- Closes the gear room of a steering servo and mounts it in the car.
- Datum: middle of the servo's underside, z up, mm. Sits on a 37 × 15 case at z 17.2; a turning arm hub limits it to z 30.3.
- Car: mounting face z 20.2; four Ø4.8 holes on 43.5 × 7.8, open to the ends by 3.3 slots.
- Bronze bush Ø7.9 × 1.7 at x −6, underside z 27.4, round a Ø4.8 shaft; 90 N sideways in a knock.
- Gear pins Ø1.2 end at z 28.7: x 2.45, gear face below at z 25.3 inside a Ø7 dish; x 9.75, gear face z 26.6. Gears float 0.25.
- Output wheel Ø12.7 at x −6. Its lug, 2 wide, reaches radius 5.2 at z 23.2–27.15 and must stop 90° either side of −x.
- Screws Ø1.6 at ±16.7, ±5.7, up to z 22.9; case has a Ø1.43 hole at x −17 and a slot at x 17, 1.2 deep.
- Outdoors, −5 to 50 °C; 100,000 yearly.

This cover holds the upper end of every gear axis, so stiffness and position matter more than looks. Glass-filled nylon, injection moulded, gives both with 0.9 mm side walls and a 1 mm roof. The 12.7 mm wheel then still has about 0.2 mm each side.

The bush presses into a Ø7.83 seat in a boss under the roof. Two sockets hang down to the pins, one into the third gear's dish, and their ends stand 0.25 mm over the gears to set the float. Two Ø1.4 dowels line these seats up with the case below.

Two ribs, 1.8 mm thick, hang beside the shaft. Their faces stand 1 mm past its axis, half the lug's width, so the lug meets them at exactly 90° each way.

The ears are 2.2 mm thick, with 0.3 mm blends into the end walls. The screws form their own threads in tapered pilot holes of about 1.35 mm, with about 5.3 mm of engagement.

CAD program (FreeCAD, mm):

```python
"""Top cover."""

import math

import FreeCAD as App
import Part
from FreeCAD import Vector

DRAFT = 0.5
SLOPE = math.tan(math.radians(DRAFT))
CASE_L, CASE_W, CORNER_R = 37, 15, 0.9
SEAM = 17.2
WALL = 1
COVER_WALL = 0.9
LEAD_IN = 0.3
DOWEL_X = 17
DOWEL_D = 1.4
DOWEL_L = 1.1
SCREW_X, SCREW_Y, POST_R = 16.7, 5.7, 1.7
SCREWS = [(sx * SCREW_X, sy * SCREW_Y) for sx in (-1, 1) for sy in (-1, 1)]
CASE_SCREW_D = 1.6
PILOT_D = 1.35
PILOT_TOP = 25.5
EAR_SPAN, EAR_Z, EAR_T, EAR_R = 50, 20.2, 2.2, 0.7
STEP_X, STEP = 17.3, 0.08  # the corners under the ears stand back a little, where the mould's parting steps
MOUNT_X, MOUNT_Y, MOUNT_D, MOUNT_SLOT = 43.5, 7.8, 4.8, 3.3
SHOULDER_Z, SHOULDER_ANGLE, EDGE_R, FINE_R = 26.3, 15, 0.3, 0.15
LEDGE_Z, LEDGE_X, LEDGE_RUN = 29, 10.1, 0.7
ROOF_Z, ROOF_W, ROOF_FROM, ROOF_TO, ROOF_ANGLE = 29.5, 13.4, -13.7, 14.9, 55
BOSS_D, BOSS_Z = 12.5, 29.9
PANEL_X, PANEL_L, PANEL_RIM, PANEL_Z = 8, 8.6, 0.65, 30
DIMPLE_X, DIMPLE_D, DIMPLE_H, PIP_D, PIP_H = 6.4, 2.7, 0.4, 0.9, 0.2
CEILING = ROOF_Z - WALL
OUTPUT_X = -6
OUTPUT_CENTRES, IDLER_CENTRES = 8.45, 7.3
MIDDLE_X = OUTPUT_X + OUTPUT_CENTRES
MOTOR_X = MIDDLE_X + IDLER_CENTRES
WHEEL_GAP = 0.6
END_PLAY = 0.25
PIN_SEAT_D = 1.22
PIN_LEAD_IN = 0.2
PIN_TOP = 28.7
PIN_BOSS_D = 3
SHORT_BOSS_D = 2.6
GEAR_1_Z, GEAR_1_FACE = 16.6, 1
GEAR_2_Z, GEAR_2_FACE = GEAR_1_Z + GEAR_1_FACE + WHEEL_GAP, 2
OUTPUT_Z = GEAR_2_Z + GEAR_2_FACE + WHEEL_GAP
OUTPUT_FACE = 2.4
GEAR_3_Z = OUTPUT_Z
GEAR_3_FACE = 2.8
DISH_H = 1.3
GEAR_3_H = OUTPUT_FACE + WHEEL_GAP + GEAR_3_FACE
GEAR_2_H = GEAR_3_Z + GEAR_3_H - GEAR_2_Z
LONG_SOCKET_Z, SHORT_SOCKET_Z = GEAR_3_Z + GEAR_3_H - DISH_H + END_PLAY, GEAR_2_Z + GEAR_2_H + END_PLAY
SHAFT_D = 4.8
LUG_W = 2
STOP_T = 1.8
BUSH_D, BUSH_L, BUSH_Z, BUSH_GRIP = 7.9, 1.7, 27.4, 0.07
Z_DIR = Vector(0, 0, 1)


def joined(arcs):
    """A closed wire of the arcs, with straight lines between them."""
    edges = []
    for last, arc in zip(arcs[-1:] + arcs[:-1], arcs):
        edges += [Part.makeLine(last.Vertexes[-1].Point, arc.Vertexes[0].Point), arc]
    return Part.Wire(edges)


def outline(length, width, r, z, x=0, y=0):
    """A rectangle about (x, y) at that height, with rounded corners if r is not 0."""
    a, b = length / 2 - r, width / 2 - r
    corners = [Vector(x + a, y + b, z), Vector(x - a, y + b, z), Vector(x - a, y - b, z), Vector(x + a, y - b, z)]
    if r == 0:
        return Part.makePolygon(corners + corners[:1])
    return joined([Part.makeCircle(r, c, Z_DIR, 90 * i, 90 * i + 90) for i, c in enumerate(corners)])


def slot(length, width, z, x):
    """A slot along X at that height."""
    r, half = width / 2, (length - width) / 2
    return joined([
        Part.makeCircle(r, Vector(x + half, 0, z), Z_DIR, -90, 90),
        Part.makeCircle(r, Vector(x - half, 0, z), Z_DIR, 90, 270),
    ])


def drafted(length, width, r, start, end, x=0, y=0):
    """A block that narrows by the draft from one height to the other."""
    inset = abs(end - start) * SLOPE
    far = outline(length - 2 * inset, width - 2 * inset, max(r - inset, 0), end, x, y)
    return Part.makeLoft([outline(length, width, r, start, x, y), far], True, True)


def side_prism(points, half_width):
    """A side view, extruded to both sides of the middle plane."""
    corners = [Vector(x, -half_width, z) for x, z in points]
    return Part.Face(Part.makePolygon(corners + corners[:1])).extrude(Vector(0, 2 * half_width, 0))


def socket(x, z, r, mouth_r, depth):
    """A round hole going up from that height, with a 45 degree lead-in and clearance below it."""
    points = [(0, z - depth), (mouth_r, z - depth), (mouth_r, z), (r, z + mouth_r - r), (r, z + depth), (0, z + depth)]
    corners = [Vector(x + px, 0, pz) for px, pz in points]
    return Part.Face(Part.makePolygon(corners + corners[:1])).revolve(Vector(x, 0, 0), Z_DIR, 360)


def case_room(inset, low, high, post_r=POST_R):
    """The drafted inside of a case moulding, between its four screw posts."""
    top_r = post_r + (high - low) * SLOPE
    room = drafted(CASE_L - 2 * inset, CASE_W - 2 * inset, 0, low, high)
    posts = [
        drafted(4 * top_r, 4 * top_r, top_r, high, low, sx * (SCREW_X + top_r), sy * (SCREW_Y + top_r))
        for sx in (-1, 1) for sy in (-1, 1)
    ]
    return room.cut(posts)


def shoulder_line(sink=0):
    """The side view of the top cover under its raised roof."""
    end, foot = CASE_L / 2 + 1, LEDGE_X + LEDGE_RUN
    height = lambda x: SHOULDER_Z - sink + (CASE_L / 2 - x) * math.tan(math.radians(SHOULDER_ANGLE))
    right = [(end, 0), (end, height(end)), (foot - sink, height(foot - sink)), (LEDGE_X - sink, LEDGE_Z - sink)]
    return right + [(-x, z) for x, z in reversed(right)]


def roof_line(sink=0):
    """The side view of the raised roof."""
    low = SHOULDER_Z - sink
    run, inset = (ROOF_Z - SHOULDER_Z) / math.tan(math.radians(ROOF_ANGLE)), sink / 2
    return [(ROOF_FROM + inset - run, low), (ROOF_TO - inset + run, low), (ROOF_TO - inset, ROOF_Z - sink), (ROOF_FROM + inset, ROOF_Z - sink)]


room = side_prism(shoulder_line(COVER_WALL), CASE_W / 2)
room = room.fuse(side_prism(roof_line(WALL), ROOF_W / 2 - COVER_WALL)).removeSplitter()
room = room.common(case_room(COVER_WALL, SEAM, ROOF_Z)).removeSplitter()

cover = drafted(CASE_L, CASE_W, CORNER_R, EAR_Z, ROOF_Z)
cover = cover.common(side_prism(shoulder_line(), CASE_W))

# mounting ears, blended into the end walls, with their slotted holes
ears = Part.makeBox(2 * EAR_SPAN, 2 * CASE_W, EAR_T, Vector(-EAR_SPAN, -CASE_W, EAR_Z))
cover = cover.fuse(ears).removeSplitter()
foot = [
    e for e in cover.Edges
    if abs(e.CenterOfMass.z - EAR_Z - EAR_T) < 0.01 and e.Length < CASE_L and abs(e.CenterOfMass.x) < CASE_L
]
cover = cover.makeFillet(EDGE_R, foot)
cover = cover.common(drafted(EAR_SPAN, CASE_W, EAR_R, EAR_Z, ROOF_Z)).removeSplitter()
crown = [e for e in cover.Edges if e.BoundBox.ZMin > SHOULDER_Z - 0.1]
cover = cover.makeFillet(EDGE_R, [e for e in crown if e.BoundBox.YLength < CASE_W / 2 or abs(e.CenterOfMass.x) > SCREW_X])

skirt = Part.Face(outline(CASE_L - 2 * STEP, CASE_W - 2 * STEP, CORNER_R, SEAM)).extrude(Vector(0, 0, EAR_Z - SEAM))
skirt = skirt.fuse(Part.makeBox(2 * STEP_X, CASE_W, EAR_Z - SEAM, Vector(-STEP_X, -CASE_W / 2, SEAM))).removeSplitter()
cover = cover.fuse(skirt).removeSplitter()

mounts = []
for sx in (-1, 1):
    for sy in (-1, 1):
        y = sy * MOUNT_Y / 2
        mounts.append(Part.makeCylinder(MOUNT_D / 2, EAR_T, Vector(sx * MOUNT_X / 2, y, EAR_Z)))
        corner = Vector(sx * EAR_SPAN / 2 - (EAR_SPAN - MOUNT_X) / 2, y - MOUNT_SLOT / 2, EAR_Z)
        mounts.append(Part.makeBox(EAR_SPAN - MOUNT_X, MOUNT_SLOT, EAR_T, corner))
cover = cover.cut(mounts).removeSplitter()
cover = cover.makeFillet(EDGE_R, [
    e for e in cover.Edges
    if e.BoundBox.ZLength > EAR_T - 0.1
    and abs(e.CenterOfMass.x) > MOUNT_X / 2
    and abs(e.CenterOfMass.y) < (MOUNT_Y + MOUNT_SLOT) / 2 + 0.1
])

# raised roof, round boss, and framed label panel with its dimple and pip
roof = side_prism(roof_line(), ROOF_W / 2)
roof = roof.makeFillet(FINE_R, [e for e in roof.Edges if e.CenterOfMass.z > SHOULDER_Z + 0.1])
cover = cover.fuse(roof).removeSplitter()
boss = Part.makeCylinder(BOSS_D / 2, BOSS_Z - ROOF_Z, Vector(OUTPUT_X, 0, ROOF_Z))
boss = boss.makeFillet(FINE_R, [e for e in boss.Edges if e.CenterOfMass.z > BOSS_Z - 0.01])
cover = cover.fuse(boss).removeSplitter()
rise = Vector(0, 0, PANEL_Z - LEDGE_Z)
panel = Part.Face(outline(PANEL_L, ROOF_W, EDGE_R, LEDGE_Z, PANEL_X)).extrude(rise)
panel = panel.cut(Part.Face(outline(PANEL_L - 2 * PANEL_RIM, ROOF_W - 2 * PANEL_RIM, EDGE_R, LEDGE_Z, PANEL_X)).extrude(rise))
panel = panel.makeFillet(FINE_R, [e for e in panel.Edges if e.CenterOfMass.z > PANEL_Z - 0.01])
cover = cover.fuse(panel).removeSplitter()
dimple_r = (DIMPLE_D ** 2 / 4 + DIMPLE_H ** 2) / (2 * DIMPLE_H)
cover = cover.cut(Part.makeSphere(dimple_r, Vector(DIMPLE_X, 0, ROOF_Z - DIMPLE_H + dimple_r), Vector(0, 1, 0)))
cover = cover.fuse(Part.makeCylinder(PIP_D / 2, DIMPLE_H, Vector(DIMPLE_X, 0, ROOF_Z - 2 * DIMPLE_H + PIP_H))).removeSplitter()
cover = cover.cut(room).removeSplitter()

# bush seat, pin sockets and a pad under the dimple
cover = cover.fuse([
    Part.makeCylinder(BUSH_D / 2 + COVER_WALL, CEILING - BUSH_Z, Vector(OUTPUT_X, 0, BUSH_Z)),
    Part.makeCylinder(DIMPLE_D / 2, DIMPLE_H, Vector(DIMPLE_X, 0, CEILING - DIMPLE_H)),
]).removeSplitter()
for x, z, d in ((MIDDLE_X, LONG_SOCKET_Z, PIN_BOSS_D), (MOTOR_X, SHORT_SOCKET_Z, SHORT_BOSS_D)):
    cover = cover.fuse(Part.makeCylinder(d / 2, CEILING - z, Vector(x, 0, z))).removeSplitter()
    cover = cover.cut(socket(x, z, PIN_SEAT_D / 2, PIN_SEAT_D / 2 + PIN_LEAD_IN, PIN_TOP + 0.15 - z))

# two dowels, on ribs of the end walls, set the cover's bearings over those of the case below
rib_l, rib_w = DOWEL_D + WALL / 2 + 0.1, DOWEL_D + 0.1
rib_inset = (SHOULDER_Z - SEAM) * SLOPE
for side in (-1, 1):
    dowel = Part.makeCylinder(DOWEL_D / 2, DOWEL_L, Vector(side * DOWEL_X, 0, SEAM - DOWEL_L))
    dowel = dowel.makeChamfer(LEAD_IN, [e for e in dowel.Edges if e.CenterOfMass.z < SEAM - DOWEL_L + 0.01])
    rib_x = side * (DOWEL_X + WALL / 4)
    rib = Part.makeLoft([
        slot(rib_l, rib_w, SEAM, rib_x),
        slot(rib_l - 2 * rib_inset, rib_w - 2 * rib_inset, SHOULDER_Z, rib_x),
    ], True, True)
    cover = cover.fuse(rib).removeSplitter()
    cover = cover.fuse(dowel).removeSplitter()

# the two ribs that stop the output gear's lug
stop_z = OUTPUT_Z + OUTPUT_FACE + WHEEL_GAP
stop_x = OUTPUT_X + LUG_W / 2
stops = Part.makeBox(STOP_T, CASE_W - COVER_WALL, CEILING - stop_z, Vector(stop_x, -(CASE_W - COVER_WALL) / 2, stop_z))
stops = stops.cut(Part.makeBox(STOP_T, BUSH_D + 0.1, CEILING - stop_z, Vector(stop_x, -(BUSH_D + 0.1) / 2, stop_z)))
cover = cover.fuse(stops).removeSplitter()
cover = cover.cut(socket(OUTPUT_X, BUSH_Z, (BUSH_D - BUSH_GRIP) / 2, BUSH_D / 2 + 0.25, BUSH_L))
cover = cover.cut(Part.makeCylinder(SHAFT_D / 2 + 0.2, BOSS_Z - BUSH_Z, Vector(OUTPUT_X, 0, BUSH_Z)))

# pilot holes of the case screws
for x, y in SCREWS:
    base = Vector(x, y, SEAM)
    cover = cover.cut(Part.makeCone(PILOT_D / 2 + 0.02, PILOT_D / 2 + 0.02 - (PILOT_TOP - SEAM) * SLOPE, PILOT_TOP - SEAM, base))
    cover = cover.cut(Part.makeCone(CASE_SCREW_D / 2 + 0.1, PILOT_D / 2, 0.4, base))

result = cover.removeSplitter()
Part.show(result)
```
